- Purpose: hold a navigation lamp on the side of a drone's pod, so that the lamp rests on the frame and not on the 1 mm skin.
- Datum: top of the frame plate, midway between two 3.4 mm holes 22 mm apart; x outward, z up.
- The lamp's neck, 11 mm across, seats at x 32, z 34, on an axis leaning up 5°.
- Behind the neck the lamp has an M8 stud, 10 mm long. It takes a brass insert 9 mm across and 10 mm long.
- A round plug, 6.2 mm across, is pushed into the stud's end from inside the pod, after the lamp is screwed home.
- The plate is screwed from below with 2.9 mm thread-forming screws, 9.5 mm long.
- The lamp weighs 9 g; rain and vibration.
- One part must serve both sides of the drone: 200 a year.

With a 9 g lamp the load is slight; access for the plug shapes this part. I print it in PA12, since the seat leans 5° and 200 a year do not justify a mould.

The boss is 16 mm across, which leaves 3.7 mm of wall round the insert's 8.6 mm hole. That hole is 11 mm deep. Behind it an 8.2 mm bore runs on through the web, so the 6.2 mm plug can reach the stud from inside. The insert is melted in with 0.4 mm of bite. In a hole as wide as the insert, 9 mm, the knurl would have nothing to bite, and the insert could turn or work loose.

The boss stands on a web 4 mm thick and 24 mm wide, braced by a 3 mm rib down to a foot 9 mm thick. The foot has two 2.3 mm holes for the thread-forming screws. Both halves are alike about the upright plane through the lamp's axis, so the same bracket fits port and starboard.

The part in CadQuery (millimetres):

```python
"""Lamp bracket. Its origin lies on the plate under the web's outer face, 19 mm outward of the midpoint between the two holes."""

import math
import cadquery as cq

ARM_Z = 388
POD_Z, POD_PITCH = 410, 10
SKIN = 1
PLAN = [385, 393, 412, 405, 396, 397, 405, 400, 398]  # radii at the seam, from tail to nose
LAMP_STATION = 122  # a station is a place round the plan, in degrees from the tail
LAMP_GAP, WEB_IN, WEB_T, FOOT_T, FOOT_HOLES = 0.6, 13, 4, 9, (-11, 11)
PLATE_T = 1.5
FRAME_H = 46
UPPER_UNDER = ARM_Z + FRAME_H / 2
UPPER_TOP = UPPER_UNDER + PLATE_T
PILOT = 2.3  # for 2.9 thread-forming screws
STUD = (8, 10)
INSERT_BITE = 0.4  # the stud's insert is melted into a hole this much narrower
FOOT_REACH = 19


def polar(length, angle):
    return cq.Vector(length * math.cos(math.radians(angle)), length * math.sin(math.radians(angle)), 0)


def plan_curve():
    radii = PLAN + PLAN[-2:0:-1]
    return cq.Edge.makeSpline([polar(r, 360 * k / len(radii)) for k, r in enumerate(radii)], periodic=True)


def lamp_seat():
    """The lamp's place behind the skin, seen from the bracket, z along the normal."""
    curve = plan_curve()
    way = curve.tangentAt(LAMP_STATION / 360)
    normal = cq.Vector(way.y, -way.x, 0).normalized()
    spot = curve.positionAt(LAMP_STATION / 360) - normal * (SKIN + LAMP_GAP)
    pitch = math.sin(math.radians(POD_PITCH))
    height = POD_Z - spot.x * pitch - UPPER_TOP
    rise = -normal.x * pitch
    return cq.Plane(origin=(WEB_IN, 0, height), xDir=(0, 1, 0), normal=(math.sqrt(1 - rise**2), 0, rise))


def make_lamp_bracket():
    seat = lamp_seat()
    height, half, back = seat.origin.z, FOOT_HOLES[1] + 5, -FOOT_REACH - 5
    foot = cq.Workplane("XY").box(-back, 2 * half, FOOT_T, centered=(False, True, False)).translate((back, 0, 0))
    web = cq.Workplane("XY").box(WEB_T, 24, height + 10, centered=(False, True, False)).translate((-WEB_T, 0, 0))
    rib = (
        cq.Workplane("XZ")
        .polyline([(back + 2, FOOT_T), (-WEB_T, FOOT_T), (-WEB_T, height - 8)])
        .close()
        .extrude(1.5, both=True)
    )
    boss = cq.Workplane(seat).circle(16 / 2).extrude(-(WEB_IN + WEB_T / 2))
    insert_hole = cq.Workplane(seat).circle((STUD[0] + 1 - INSERT_BITE) / 2).extrude(-(STUD[1] + 1))
    stud_hole = cq.Workplane(seat).circle((STUD[0] + 0.2) / 2).extrude(-30)
    pilots = (
        cq.Workplane("XY")
        .pushPoints([(-FOOT_REACH, y) for y in FOOT_HOLES])
        .circle(PILOT / 2)
        .extrude(FOOT_T)
    )
    return foot.union(web).union(rib).union(boss).cut(insert_hole).cut(stud_hole).cut(pilots)


result = make_lamp_bracket()
```
